The fixed half of a drone's rotor motor needs its carrier. Heights are in mm on the rotor's axis, above the arm tube's centre.

Below: a mount with its deck at 34, a 42 mm pilot bore, and four M5 screws coming up on a 60 mm circle. A thin lid, its top at 36.5, surrounds the joint with an 80.6 mm opening and must be held down. Three 7 mm contact pins come through at x = -33, y = 0 and ±10.

Inside: two 6003 bearings (17 × 35 × 10), at 38 to 48 and 70 to 80. Around them: a wound stator of 46.08 mm bore, from 51 to 79, with windings hanging 4.5 lower. The spinning magnet ring is 124 mm across and starts at 50.5.

Loads: 508 N upward and 33 N m of torque. Cooling air must get in and rain must get out. 800 a year.

Bearings, stator and pilot must share one axis, so I turn them on one piece of 6061-T6, then mill and drill the holes. It is tumbled and anodised, with the fits masked.

A 46 mm tower carries the stator, which is bonded on and stands on a shoulder at 51. Inside, a narrower bore between the bearings leaves a step for each outer ring. The lower ring pushes up against its step, and that is how the 508 N of lift enters the base. The seats are 34.988 mm for a light press.

Four M5 threads through 8.5 mm of metal take the torque: 33 N m / 30 mm / 4 = 275 N each. A small step outside the 80 mm foot presses on the lid.

The floor is only 3.5 mm thick and has fourteen 16 mm holes, for air upward and water down. Its rim ends at 49.5, 1 mm under the magnet ring.

The model, in FreeCAD:

```python
"""Motor base."""

import math
import FreeCAD as App
import Part
from FreeCAD import Vector

UP = Vector(0, 0, 1)


def sin(angle):
    return math.sin(math.radians(angle))


def cos(angle):
    return math.cos(math.radians(angle))


def turned(profile):
    """Revolves a profile of (radius, z) about Z."""
    points = [Vector(r, 0, z) for r, z in profile]
    face = Part.Face(Part.makePolygon(points + points[:1]))
    return face.revolve(Vector(0, 0, 0), UP, 360)


def drill(shape, holes):
    return shape.cut([Part.makeCylinder(d / 2, depth, Vector(*at), UP) for at, d, depth in holes])


deck_z = (27, 34)
motor_screws = [(30 * cos(a), 30 * sin(a)) for a in range(45, 360, 90)]  # 4 x M5 on 60
phase_holes = [(-33, t) for t in (-10, 0, 10)]
phase_seat_d = 7
pilot_d = 42
lid_top = 36.5
foot_d = 80
motor_d, base_z, base_floor, base_rim, tower_od, stator_z = 124, 39, 42.5, 49.5, 46, (51, 79)
air_r = 50
air_d = 16
air_holes = 14
bearing_z = (38, 70)
bearing_d = 35
bearing_w = 10
base_under = [(pilot_d / 2 - 0.5, deck_z[1] - 2), (pilot_d / 2 - 0.03, deck_z[1] - 1.5), (pilot_d / 2 - 0.03, deck_z[1]), (foot_d / 2, deck_z[1]), (foot_d / 2, lid_top),
              (foot_d / 2 + 1.5, lid_top), (foot_d / 2 + 1.5, base_z), (motor_d / 2 - 1.5, base_z), (motor_d / 2, base_z + 1.5), (motor_d / 2, base_rim)]
base_over = [(tower_od / 2 - 0.6, bearing_z[1] + bearing_w), (tower_od / 2, bearing_z[1] + bearing_w - 0.8), (tower_od / 2, stator_z[0]), (25, stator_z[0])]
seat_r = bearing_d / 2 - 0.006
base_bore = [(bearing_d / 2 + 0.5, deck_z[1] - 2), (seat_r, deck_z[1] - 1.5), (seat_r, bearing_z[0] + bearing_w), (15.5, bearing_z[0] + bearing_w),
             (15.5, bearing_z[1]), (seat_r, bearing_z[1]), (seat_r, bearing_z[1] + bearing_w - 0.5), (bearing_d / 2 + 0.5, bearing_z[1] + bearing_w)]
air_spots = [(air_r * cos(i * 360 / air_holes), air_r * sin(i * 360 / air_holes)) for i in range(air_holes)]
# (at, d, depth)
base_holes = [*[((*p, deck_z[1]), 5, base_floor - deck_z[1]) for p in motor_screws],
              *[((*p, deck_z[1]), phase_seat_d, base_floor - deck_z[1]) for p in phase_holes],
              *[((*p, base_z), air_d, base_floor - base_z) for p in air_spots]]


def make_motor_base():
    base = turned([*base_under, (motor_d / 2 - 2.5, base_rim), (motor_d / 2 - 2.5, base_floor), (25, base_floor), *base_over[::-1], *base_bore[::-1]])
    return drill(base, base_holes)


result = make_motor_base()
Part.show(result)
```
